This piece carries one steered wheel of a 235 kg cart and swings with it about an upright kingpin. Datum: where the kingpin's axis crosses the wheel's axis; outboard is positive.

- The kingpin, 20.05 mm in diameter, is pressed through upright.
- A steering arm lies on a flat 13.5 mm above the wheel's axis. Two M8 screws, 24 and 40 mm inboard, come up into it from below.
- The wheel runs on two ball bearings, 20 x 42 x 12 mm, at 50 to 62 mm and 85 to 97 mm, with a loose spacer between their inner rings. The wheel must come off outward after one nut is undone.
- Worst load: 1.5 kN up at the tyre's middle, 75 mm out, with shocks from door sills.
- Damp floors.
- 40 a year.

All the wheel's seats share one axis, so I turn the piece from C45 bar and then mill two flats on its 40 mm head. The flats, 27 mm apart, seat the steering arm and the screw heads.

Outboard, a 26 mm shoulder stops the inner bearing at 50 mm. The 20 mm seat ends at 95 mm, 2 mm short of the outer bearing's face, so the M12 nut and its washer clamp the bearings and not the shaft. An undercut ends the thread.

| Section | Bending | Stress |
|---|---|---|
| 20 mm seat, at 50 mm | 37.5 N·m | 48 MPa |
| 26 mm neck, at 22 mm | 79.5 N·m | 46 MPa |
| Head, at the kingpin's bore | 112.5 N·m | 66 MPa |

No section is much weaker than the others, and a shock of three times the load still stays near 200 MPa. The kingpin's bore is reamed to 20 mm for the press fit.

Bare C45 rusts on damp floors, so the piece is blackened, which hardly changes its seats. Blackening alone doesn't stop rust: the piece is oiled too, and the 20 mm seat is greased before the bearings go on, so that the wheel still comes off.

The model, in build123d:

```python
"""Stub axle. From the point where the kingpin's axis crosses the wheel's axis, Z points outboard and Y up."""

from collections import namedtuple
from build123d import *

DOWN = Vector(0, 0, -1)
BACK = Vector(0, 1, 0)
ON = (Align.CENTER, Align.CENTER, Align.MIN)
G18 = 9.728  # outside diameter of a G1/8 thread, ISO 228
PITCH = {3: 0.5, 4: 0.7, 5: 0.8, 6: 1, 8: 1.25, 10: 1.5, 12: 1.75, 16: 1.5, 36: 1.5, G18: 0.907}  # M16 and M36 are fine threads
CLEAR = {3: 3.4, 4: 4.5, 5: 5.5, 6: 6.6, 8: 9, 10: 11, 12: 13.5}
RELIEF = {12: 9.4, 30: 27.6}  # thread undercuts, DIN 76
COUNTERSINK = 13.6  # takes ISO 10642 M6
LEAD = 0.5  # lead-in of seats and shaft ends
Bore = namedtuple("Bore", "kind d at along depth blind")  # kind: drill, countersink, tap, ream or sink (a flat-bottomed counterbore)


def through(kind, d, depth, spots, along=DOWN):
    """Holes right through a wall; a spot with two numbers lies on top of a plate of that depth."""
    return [Bore(kind, d, Vector(*p, depth) if len(p) == 2 else Vector(p), along, depth, False) for p in spots]


def stepped(start, *steps, lead=LEAD):
    """The (radius, z) outline of a shaft from steps of (diameter, z of its end), with every outer corner chamfered."""
    points, sizes = [], [0, *(d for d, _ in steps), 0]
    for k, (d, end) in enumerate(steps):
        low, high = (min(lead, max(d - other, 0) / 2) for other in (sizes[k], sizes[k + 2]))
        points += [(d / 2 - low, start), (d / 2, start + low), (d / 2, end - high), (d / 2 - high, end)]
        start = end
    return list(dict.fromkeys((round(r, 4), round(z, 4)) for r, z in points))


TYRE_D = 260
AXLE_Z = TYRE_D / 2
WHEEL_Y = 275
HUB_IN = -25
HUB_OUT = 22
DECK_Z = 332.5
DECK_TUBE = (25, 2)
RAIL = 30
RAIL_Z = DECK_Z - DECK_TUBE[0] / 2 - RAIL / 2
HANGER_H = 100
HANGER_Z = RAIL_Z - RAIL / 2 - HANGER_H
BEAM_H = 35
KINGPIN_Y = 200
BUSH_FLANGE = 1.5
BEAM_Z = HANGER_Z - BEAM_H
LEVER_T = 10
LEVER_Z = BEAM_Z - BUSH_FLANGE - LEVER_T
KNUCKLE_HALF, KNUCKLE_SCREWS = LEVER_Z - AXLE_Z, (24, 40)
STUB_OUT = WHEEL_Y - KINGPIN_Y
STUB_THREAD = (12, 117, STUB_OUT + HUB_OUT + 2)  # size, tip, end
STUB_AXLE = stepped(-50, (40, 22), (26, STUB_OUT + HUB_IN), (20, STUB_OUT + HUB_OUT - 2), (RELIEF[12], STUB_THREAD[2]), STUB_THREAD[:2])
STUB_BORES = through("ream", 20, 2 * KNUCKLE_HALF, [(0, -KNUCKLE_HALF, 0)], BACK) + through("drill", CLEAR[8], 2 * KNUCKLE_HALF, [(0, -KNUCKLE_HALF, -z) for z in KNUCKLE_SCREWS], BACK)


def drill(bores):
    """Sinks the holes into the part being built. Blind threads and seats are drilled deeper than they are finished."""
    for b in bores:
        with Locations(Plane(b.at, z_dir=b.along).location):
            Cylinder(b.d / 2, b.depth, align=ON, mode=Mode.SUBTRACT)
            if b.blind and b.kind in ("tap", "ream"):
                Cylinder(pilot_d(b) / 2, pilot_depth(b), align=ON, mode=Mode.SUBTRACT)
            if b.kind == "countersink":
                Cone(COUNTERSINK / 2, 1, COUNTERSINK / 2 - 1, align=ON, mode=Mode.SUBTRACT)
            if b.kind == "ream":
                Cone(b.d / 2 + LEAD, b.d / 2 - LEAD, 2 * LEAD, align=ON, mode=Mode.SUBTRACT)


def pilot_d(b):
    return round((b.d - {"tap": PITCH.get(b.d), "ream": 0.2 if b.d < 10 else 0.3}.get(b.kind, 0)) * 20) / 20


def pilot_depth(b):
    return b.depth + (3 * PITCH[b.d] if b.kind == "tap" else 1 if b.kind == "ream" else 0)


def outline(points, radius=0, plane=Plane.XY):
    with BuildSketch(plane) as sketch:
        with BuildLine():
            Polyline(*dict.fromkeys(points), close=True)
        make_face()
        if radius:
            fillet(sketch.vertices(), radius)
    return sketch.sketch


def turned(profile, bores=(), bore=0):
    with BuildPart() as piece:
        revolve(outline([(bore / 2, profile[0][1]), *profile, (bore / 2, profile[-1][1])], plane=Plane.XZ), Axis.Z)
        drill(bores)
    return piece.part


with BuildPart() as stub:
    add(turned(STUB_AXLE))
    Box(60, 2 * KNUCKLE_HALF, 300, mode=Mode.INTERSECT)
    drill(STUB_BORES)

result = stub.part
```
